Three posts of a reducer's turning carrier end at a common face; this part closes them and supports the far ends of three cranks. Depths are mm from that face, towards the motor.

- Posts at 60°, 180° and 300°, each with M12 threads at (53, ±12) along and across its line. M12 × 35 screws must enter 20. Taper pins 10 × 45, 1:50, at 40 (first post 38), enter 18.
- Cranks at radius 46.5, at 0°, 120° and 240°. Bearing cups 47 × 12, backs at 17.25, each followed by a 1 mm shim and a DIN 472 circlip.
- Main bearing inner ring: bore 148, outside 165.7, ending at 17, then a 2 mm spacer. A puller must reach the ring.
- Motor shaft, 32, through the centre. Fixed motor plate at 29.
- Half the shock torque, 2,695 N m; 7.1 kN radial and about 20 kN axial from the main bearing.
- 12,000 a year, in grease.

The crank bores and the bearing seat must line up with those of the other carrier half. So the plate is sand cast in ductile iron, turned, bored and drilled, then screwed to its carrier and ground as one with it. The two stay paired.

It is 28 mm thick, which leaves 1 mm to the motor plate. The screw heads sink 13 mm into 20 mm counterbores, so their seats lie 15 mm from the joint and 20 mm of thread engages.

The cup seats are 46.98 mm for a light press. They leave 4 mm of iron to the 148.02 mm bearing seat and 5 mm to the 36 mm central passage.

A rim 158 mm across and 9 thick backs the spacer. The bearing ring stands 3.85 mm beyond it, enough for a puller. A 1 mm radius eases the corner between rim and seat.

The part in CadQuery (millimetres):

```python
"""End plate. z runs up from the motor plate's face; the posts' common face is at z = 29, so a depth d from it lies at z = 29 - d."""

import math
import cadquery as cq

EDGE = 0.5  # broken edges and small lead-ins
LEAD = 1  # lead-in of bearing seats and spigots
ECCENTRIC_W = 15
RING_Z = 29  # the posts' common face
MID_Z = RING_Z + ECCENTRIC_W
CRANKS = 3
MODULE = 1
GEAR_TEETH = 75
PINION_TEETH = 18
CRANK_R = MODULE * (GEAR_TEETH + PINION_TEETH) / 2
MAIN_BORE = 148
MAIN_SEAT = MAIN_BORE + 0.02  # m5
MAIN_W = 17
RIM_D = 158  # backs the main bearing's inner ring through the spacer, and leaves the ring's edge free for a puller
SEAT_BLEND = 1  # ground in one with seat and shoulder, which carry the tilting moment
SPACER_T = 2  # ground to give 4 to 5 kN of preload
CUP_D = 47
CUP_SEAT = CUP_D - 0.02  # N6, a light press: play of the cups would be backlash at the output
TAPER_W = 15.25
WASHER_T = 2
SHIM_T = 1  # ground to give 2 to 2.2 kN of preload with the cups pressed home
CUP_BACK = ECCENTRIC_W + WASHER_T + TAPER_W  # from the crank's middle
BORE_CLIP_T = 1.75
BORE_GROOVE_D = 49.5
BORE_GROOVE_W = 1.85
LOWER_CLIP_Z = MID_Z - CUP_BACK - SHIM_T - BORE_CLIP_T
INPUT_BORE = 36  # passage for the motor's pinion
LAND_ANGLE = 180 / CRANKS  # lands and posts lie between the cranks
POST_SCREWS = ((53, -12), (53, 12))  # along and across a land
POST_DOWEL = (40, 0)
KEY_DOWEL = (38, 0)  # on the first post, so that the paired halves close one way only
PLATE_Z = 1  # the end plate turns clear of the motor plate
SPACER_Z = RING_Z - MAIN_W - SPACER_T
SCREW_D = 12  # ISO 4762 M12 x 35
SCREW_HOLE = 13.5  # ISO 273 medium
COUNTERBORE_D = 20  # DIN 974
SCREW_Z = PLATE_Z + SCREW_D + 1
DOWEL_D = 10  # small end of an ISO 8736 taper pin
DOWEL_L = 45
DOWEL_TAPER = 1 / 50
DOWEL_PRESS = 0.02  # driven 1 past hand tight
DOWEL_TIP = PLATE_Z + 1 + DOWEL_L


def polar(radius, angle):
    return radius * math.cos(math.radians(angle)), radius * math.sin(math.radians(angle))


def turned(point, angle):
    cos, sin = polar(1, angle)
    return point[0] * cos - point[1] * sin, point[0] * sin + point[1] * cos


def on_lands(points):
    """The given points of one land, on all three."""
    return [turned(point, angle + LAND_ANGLE) for angle in CRANK_ANGLES for point in points]


CRANK_ANGLES = [360 * k / CRANKS for k in range(CRANKS)]
CRANK_POINTS = [polar(CRANK_R, angle) for angle in CRANK_ANGLES]
SCREW_POINTS = on_lands(POST_SCREWS)
DOWEL_POINTS = on_lands([KEY_DOWEL])[:1] + on_lands([POST_DOWEL])[1:]


def taper_bore(z):
    """The diameter of a taper pin's hole, which runs on from the end plate into the post."""
    return DOWEL_D - DOWEL_PRESS + DOWEL_TAPER * (DOWEL_TIP - z)


def through_bore(diameter, low, high, edge=EDGE):
    """A bore with a lead-in at each end."""
    radius = diameter / 2
    return (
        cq.Workplane("XZ")
        .polyline([(0, low), (radius + edge, low), (radius, low + edge), (radius, high - edge), (radius + edge, high), (0, high)])
        .close()
        .revolve(360, (0, 0), (0, 1))
    )


seat, rim = MAIN_SEAT / 2, RIM_D / 2
plate = (  # finished in one with its carrier, and kept with it
    cq.Workplane("XZ")
    .moveTo(0, PLATE_Z)
    .lineTo(rim - EDGE, PLATE_Z)
    .lineTo(rim, PLATE_Z + EDGE)
    .lineTo(rim, SPACER_Z)
    .lineTo(seat + SEAT_BLEND, SPACER_Z)
    .tangentArcPoint((seat, SPACER_Z + SEAT_BLEND), relative=False)
    .lineTo(seat, RING_Z - LEAD)
    .lineTo(seat - LEAD, RING_Z)
    .lineTo(0, RING_Z)
    .close()
    .revolve(360, (0, 0), (0, 1))
)
plate = plate.cut(through_bore(INPUT_BORE, PLATE_Z, RING_Z, LEAD))

# cup seats N6 with DIN 472 grooves
cup_bore = through_bore(CUP_SEAT, PLATE_Z, RING_Z)
for x, y in CRANK_POINTS:
    plate = plate.cut(cup_bore.translate((x, y, 0)))
plate = plate.cut(
    cq.Workplane("XY", origin=(0, 0, LOWER_CLIP_Z))
    .pushPoints(CRANK_POINTS)
    .circle(BORE_GROOVE_D / 2)
    .extrude(BORE_GROOVE_W)
)

bottom = cq.Workplane("XY", origin=(0, 0, PLATE_Z))
plate = (
    plate.copyWorkplane(bottom)
    .pushPoints(SCREW_POINTS)
    .circle(SCREW_HOLE / 2)
    .cutBlind(RING_Z - PLATE_Z)
    .copyWorkplane(bottom)
    .pushPoints(SCREW_POINTS)
    .circle(COUNTERBORE_D / 2)
    .cutBlind(SCREW_Z - PLATE_Z)
)

# for ISO 8736 taper pins
mouth = taper_bore(PLATE_Z) / 2
for x, y in DOWEL_POINTS:
    start = cq.Vector(x, y, PLATE_Z)
    plate = plate.cut(cq.Workplane(obj=cq.Solid.makeCone(mouth, taper_bore(RING_Z) / 2, RING_Z - PLATE_Z, start)))
    plate = plate.cut(cq.Workplane(obj=cq.Solid.makeCone(mouth + EDGE, mouth - EDGE, 2 * EDGE, start)))

result = plate
```
